A miniature joint turns on pairs of these pins, one from each side; 80 a year. Distances are from the joint's centre, along the pivot axis.

Each pin is fixed in a printed leg, which runs from 5.3 to 7.5 mm and has a 0.9 mm hole. Its inner end runs in a greased blind hole of the swinging frame, 0.55 mm wide and 1.7 mm deep, whose mouth lies at 5.0 mm and is countersunk at 90 degrees to 0.7 mm. The pins also limit the end play, to 0.05 mm for the pair. Nothing may stand out of the leg.

In use a pair carries up to 0.5 N, and friction must be as low as possible, because the drive has only about 0.1 mNm. When the arm is knocked against its stop, a pair carries 9 N. A strong magnet fills the joint's centre, out to 2.5 mm, so the pin must not be attracted. Whatever holds it in the leg must not get into the bearing.

Friction torque grows with the radius, so the running end is thin: a 0.5 mm journal on a 0.87 mm shank. At 0.5 N and a friction of 0.1 it costs 0.0125 mNm; the full shank would cost 0.022.

The knock sets the lower limit. Each pin takes 4.5 N about 0.76 mm from the shoulder, which gives 3.4 Nmm and some 280 MPa in the journal. Annealed 316 can yield at little over 200 MPa, so I turn the pin from drawn 316 wire, which is harder and is also practically non-magnetic. A 0.1 mm radius eases the root.

The shank is 2.475 mm long and ends flush with the leg. Its shoulder takes the end thrust and leaves 0.025 mm a side.

The pin is glued. A groove, 0.7 mm in diameter and 1.3 mm long, holds the epoxy. Ahead of it, 0.5 mm of dry land inside the leg keeps the glue from the bearing.

The part in build123d (millimetres):

```python
"""Pivot pin. Its shoulder lies on z = 0, with the journal above it and the shank below."""

from build123d import *

PLATE = 15
RING = 10
PIN_D = 0.87
END_SHAKE = 0.05  # all the play along an axis; a feeler of this thickness sets it when the pins are glued
PIN_L = (PLATE - RING - END_SHAKE) / 2  # the shank ends flush with the leg
GROOVE_D, GROOVE_L, GROOVE_LAND = 0.7, 1.3, 0.4  # the glue's groove, and the land between it and the shank's end
JOURNAL_D, JOURNAL_L, JOURNAL_ROOT = 0.5, 1.5, 0.1
PIN_END = 0.05  # chamfer on the journal's end

with BuildPart() as pin:
    with BuildSketch():
        Circle(PIN_D / 2)
    extrude(amount=-PIN_L)
    with BuildSketch():
        Circle(JOURNAL_D / 2)
    extrude(amount=JOURNAL_L)
    _, shoulder, tip = pin.edges().filter_by(GeomType.CIRCLE).group_by(Axis.Z)
    chamfer(tip, PIN_END)
    fillet(shoulder.sort_by(SortBy.RADIUS)[0], JOURNAL_ROOT)
    with BuildSketch(Plane.XY.offset(GROOVE_LAND - PIN_L)):
        Circle(PIN_D)
        Circle(GROOVE_D / 2, mode=Mode.SUBTRACT)
    extrude(amount=GROOVE_L, mode=Mode.SUBTRACT)

result = pin.part
```
